Wanted: a small screw that wet fingers can turn, to let the air out of a flooded skid on a model submarine. Two are needed.

Take depths from the seat, down the hole. The seat is 6 mm across and lies 0.7 mm below the top of a round plastic nose, 9 mm in diameter. The hole is tapped M3 x 0.5 to a depth of 5.4 mm. A 1.5 mm air way enters its side, centred at 2.55 mm, and has to be shut when the screw is home. Further down, a 1.8 mm water way crosses, centred at 4.9 mm, and should stay mostly open. There is no pressure across the screw, only fresh water all round.

The two side holes fix the length. The air way spans 1.8 to 3.3 mm and must be covered; the water way starts at 4 mm and must not be. A shank of 4.6 mm covers the first fully and reaches 0.6 mm into the second. With no pressure difference, the thread itself is seal enough.

Brass turns cleanly at this size and doesn't rust in fresh water. The thread is cut first; then the screw is held by it to face the head.

Under the head the shank is relieved to 2.3 mm for 1.1 mm, so the thread ends cleanly and the head sits flat. The head is 5.6 mm across, which leaves 0.2 mm all round in its seat, and 2.5 mm high, so 1.8 mm stands proud for the fingers. There is no slot, and so no tool. The top has a shallow dish, 4 mm across.

A smooth rim would miss the main need, as wet fingers slip on smooth brass this small. So the rim has a straight knurl of 0.5 mm pitch and 0.25 mm depth over its full height, rolled while the head is still on the bar. Turn the rim to about 5.35 mm first, as the knurl raises it, so that it ends at no more than 5.6 mm and still clears the seat.

The part in CadQuery (millimetres):

```python
"""Vent screw. A thumb screw."""

import cadquery as cq

LEAD_IN = 0.4  # chamfer on the thread's end
VENT_HEAD_D = 5.6
VENT_HEAD_H = 2.5
VENT_DISH_D = 4
VENT_DISH = 0.4
VENT_EDGE = 0.3
VENT_KNURL_COUNT = 35  # grooves round the rim, 0.5 apart; rolled on a rim turned to about 5.35
VENT_KNURL_DEPTH = 0.25
VENT_THREAD = 3
VENT_L = 4.6
VENT_RELIEF_D = 2.3
VENT_RELIEF_L = 1.1


def turned(points):
    """A round piece, from the (radius, z) corners of half its section."""
    return cq.Workplane("XZ").polyline(points).close().revolve(360, (0, 0, 0), (0, 1, 0))


head_r, thread_r, relief_r, dish_r = VENT_HEAD_D / 2, VENT_THREAD / 2, VENT_RELIEF_D / 2, VENT_DISH_D / 2
screw = turned([(0, -VENT_L), (thread_r - LEAD_IN, -VENT_L), (thread_r, LEAD_IN - VENT_L), (thread_r, -VENT_RELIEF_L), (relief_r, -VENT_RELIEF_L), (relief_r, 0),
                (head_r, 0), (head_r, VENT_HEAD_H - VENT_EDGE), (head_r - VENT_EDGE, VENT_HEAD_H), (dish_r, VENT_HEAD_H), (dish_r, VENT_HEAD_H - VENT_DISH),
                (0, VENT_HEAD_H - VENT_DISH)])

# the knurl's grooves, square in section with one corner inward
grooves = (
    cq.Workplane("XY")
    .polarArray(head_r, 0, 360, VENT_KNURL_COUNT)
    .polygon(4, 2 * VENT_KNURL_DEPTH)
    .extrude(VENT_HEAD_H)
)

result = screw.cut(grooves)
```
